- Holds a ladder lock on a padded shoulder strap.
- Datum: the lock's fixed bar, 3.5 mm wide and 4.8 mm thick with 0.5 mm chamfers, in a slot 26 mm wide.
- The pad's cloth begins up to 17 mm behind the bar and is free for sewing to 60 mm behind it.
- Pull: up to 72 N, away from the pad's sewn area.
- At two of the four places a chest strap's end is tacked across it as well.
- The lock must be able to tip on its bar while the wearer adjusts it.
- 300 products a year with four each: 1,200.
- Sweat, rain, -10 to +40 °C.

A loop of webbing round the bar lets the lock tip and spreads the 72 N over a seam. I take 25 × 1.5 mm polyester webbing, which fits the 26 mm slot, and hot-cut it to about 109 mm.

The loop is 5.6 mm across inside, just enough for the bar's chamfered corners to turn in it. Behind the bar the upper ply comes down onto the lower one and lies on it for 37.5 mm, one and a half times the strap's width. Stitches there close the loop, and about 30 mm or more of that length lies on the pad and is sewn to it.

The whole tab reaches 48 mm behind the bar, inside the 60 mm that the pad offers, and its flat doubled part also takes the chest strap's end.

The part in CadQuery (millimetres):

```python
"""Adjuster tab."""

import math
import cadquery as cq

WEBBING = 1.5
NARROW = 25
FOLD = 2.3  # tightest fold of webbing, at mid thickness
PLY = WEBBING + 0.1  # from one ply of a doubled strap to the next
LOCK_LIFT = 2.8


def sin(angle):
    return math.sin(math.radians(angle))


def cos(angle):
    return math.cos(math.radians(angle))


def tan(angle):
    return math.tan(math.radians(angle))


def looped(bar, lap, offset):
    """The space within a strap's end that goes round a bar at the origin and is tacked on itself, offset from mid thickness."""
    r = (bar + WEBBING) / 2
    end = -3.5 - 2 * r - lap
    angle = math.degrees(math.atan2(2 * r - PLY, 2 * r))
    setback = FOLD * tan(angle / 2)

    def upper(turn):
        radius = FOLD + offset
        return (-3.5 + setback - radius * sin(turn), r - FOLD + radius * cos(turn))

    def lower(turn):
        radius = FOLD - offset
        return (-3.5 - 2 * r - setback + radius * sin(turn), PLY - r + FOLD - radius * cos(turn))

    return (
        cq.Workplane("XZ")
        .moveTo(end, -r - offset)
        .lineTo(0, -r - offset)
        .threePointArc((r + offset, 0), (0, r + offset))
        .lineTo(*upper(0))
        .threePointArc(upper(angle / 2), upper(angle))
        .lineTo(*lower(angle))
        .threePointArc(lower(angle / 2), lower(0))
        .lineTo(end, PLY - r + offset)
        .close()
        .extrude(NARROW / 2, both=True)
    )


def lock_tab():
    bar, lap = 2 * LOCK_LIFT, 1.5 * NARROW
    return looped(bar, lap, WEBBING / 2).cut(looped(bar, lap, -WEBBING / 2))


result = lock_tab()
```
